- Closes one end of the sheet hood over a vacuum gripper, and holds the hood up.
- Heights are from the underside of the gripper's carrier plate; widths from its middle.
- Carrier: end face 340 mm wide and 12 mm thick, with M5 threads at mid-thickness at −120, 0 and 120 mm.
- Vacuum housing, with its end caps: its flat top lies against the carrier's underside, 340 mm wide, and reaches 8 mm beyond the carrier's end face.
- Hood: 2 mm sheet. Its inside is flat at 117 mm height out to ±119 mm, slopes down at 55° to ±170 mm at 44 mm height, and is upright below that. Inside bend radius 3 mm.
- Hood screws: M4, at ±25 and ±90 mm through the top and at 24 mm height through each side, all 4 mm out from the carrier's end face.
- Load: knocks from cartons, and a hand leaning on the hood.
- Dusty, sometimes wet; light.
- 800 a year.

The hood's screws enter from above and from the sides, so the plate must hold threads in its edges. That sets 8 mm: the screw line lies 4 mm out, at mid-thickness, with 2 mm of metal on each side of an M4. Thinner sheet would need folded tabs or nuts.

The outline follows the inside of the hood, about half a millimetre smaller at the sloping flanks so that bending errors don't hold the sheet off. Its upper corners have a 6 mm radius, which keeps them out of the hood's 3 mm bends.

Three 5.5 mm holes, 6 mm above the lower edge, meet the carrier's threads. The plate thus covers the carrier's end face, and its lower edge comes down on the 8 mm of the vacuum housing that reach out under it. No gap is left there; the holes' play of 0.25 mm round the M5 screws lets the plate settle on the housing before they are tightened.

Laser cutting gives the whole outline from 6061 plate. Only the holes and six edge threads follow, then paint.

The model, in build123d:

```python
"""Hood end, lying on the face that meets the carrier: y is the height above the carrier's underside, z points away from the carrier."""

import math
from collections import namedtuple
from build123d import *

PITCH = {3: 0.5, 4: 0.7, 5: 0.8, 6: 1, 8: 1.25, 10: 1.5, 12: 1.75, 16: 2, 20: 2.5, 24: 3}
CORE_DRILL = {3: 2.5, 4: 3.3, 5: 4.2, 6: 5, 8: 6.8, 10: 8.5, 12: 10.2, 16: 14, 20: 17.5, 24: 21}
CLEARANCE = {3: 3.4, 4: 4.5, 5: 5.5, 6: 6.6, 8: 9, 10: 11, 12: 13.5, 16: 17.5, 20: 22, 24: 25}
SWIVEL_H = 70
CUP_H = 30
CUP_FOOT_T = 15
CARRIER_W = 340
CARRIER_T = 12
HOOD_SHEET = 2
HOOD_TOP = -8
HOOD_SKIRT = 45
HOOD_SLOPE = 55
HOOD_END_T = 8
X = Vector(1, 0, 0)
Y = Vector(0, 1, 0)
Hole = namedtuple("Hole", "at along d depth thread pitch thread_depth reamed sink", defaults=(0, 0, 0, False, 0))


def plane(origin, normal, x=None):
    normal = Vector(normal)
    return Plane(origin, x_dir=x or (Y if abs(normal.X) > 0.9 else X), z_dir=normal)


def contour(points, on=Plane.XY):
    """A closed outline; a third entry breaks that corner, "C1" by a chamfer and "R8" by a radius."""
    with BuildSketch() as sketch:
        Polygon(*[p[:2] for p in points], align=None)
        for x, y, *edge in points:
            if edge:
                corner = sketch.vertices().sort_by_distance((x, y, 0))[0]
                (chamfer if edge[0][0] == "C" else fillet)(corner, float(edge[0][1:]))
    face = sketch.face()
    return on * (face if face.normal_at().Z > 0 else -face)


def drilled(d, depth, on, spots, **more):
    """Holes that enter the plane from above."""
    return [Hole(on.from_local_coords(p), -on.z_dir, d, depth, **more) for p in spots]


def tapped(size, engaged, on, spots, through=False, pitch=0):
    """Threads for screws that go in so far; through: the wall is so thick."""
    lead = pitch or PITCH[size]
    core = size - pitch if pitch else CORE_DRILL[size]
    thread = engaged + 2 * lead
    return drilled(core, thread + (1 if through else 2) * lead, on, spots, thread=size, pitch=lead, thread_depth=thread)


def drill(holes):
    tools = []
    for h in holes:
        mouth = Plane(h.at, z_dir=h.along)
        steps = [(h.thread / 2, 0), (h.thread / 2, h.thread_depth), (h.d / 2, h.thread_depth)] if h.thread else [(h.sink / 2, 0), (h.d / 2, (h.sink - h.d) / 2)] if h.sink else [(h.d / 2, 0)]
        outline = Wire.make_polygon([(r, 0, z) for r, z in [(0, 0), *steps, (h.d / 2, h.depth), (0, h.depth)]])
        tools.append(mouth * Solid.revolve(Face(outline), 360, Axis.Z))
    add(tools, mode=Mode.SUBTRACT)


END_SPOTS = (-120, 0, 120)
CARRIER_Z = -SWIVEL_H - CUP_H - CUP_FOOT_T - CARRIER_T
HOOD_H, HOOD_HALF = HOOD_TOP - CARRIER_Z, CARRIER_W / 2 + HOOD_SHEET
HOOD_KNEE = HOOD_HALF - (HOOD_H - HOOD_SKIRT) / math.tan(math.radians(HOOD_SLOPE))
HOOD_BENDS = (HOOD_SLOPE, 90 - HOOD_SLOPE)
HOOD_TOP_SCREWS = (25, 90)
HOOD_SKIRT_SCREW = 24


def hood_end_outline():
    top, half = HOOD_H - HOOD_SHEET, HOOD_HALF - HOOD_SHEET
    knee, skirt = HOOD_KNEE - HOOD_SHEET * math.tan(math.radians(HOOD_BENDS[0] / 2)) - 0.5, HOOD_SKIRT - HOOD_SHEET * math.tan(math.radians(HOOD_BENDS[1] / 2)) - 0.7
    return contour([(-half, 0), (half, 0), (half, skirt, "R6"), (knee, top, "R6"), (-knee, top, "R6"), (-half, skirt, "R6")])


def hood_end_holes():
    holes = drilled(CLEARANCE[5], HOOD_END_T + 1, Plane.XY.offset(HOOD_END_T), [(y, CARRIER_T / 2) for y in END_SPOTS])
    for s in (1, -1):
        holes += tapped(4, 8, plane((0, HOOD_H - HOOD_SHEET, HOOD_END_T / 2), Y), [(s * y, 0) for y in HOOD_TOP_SCREWS]) + tapped(4, 8, plane((s * (HOOD_HALF - HOOD_SHEET), HOOD_SKIRT_SCREW, HOOD_END_T / 2), X * s), [(0, 0)])
    return holes


with BuildPart() as part:
    extrude(hood_end_outline(), HOOD_END_T)
    drill(hood_end_holes())

result = part.part
```
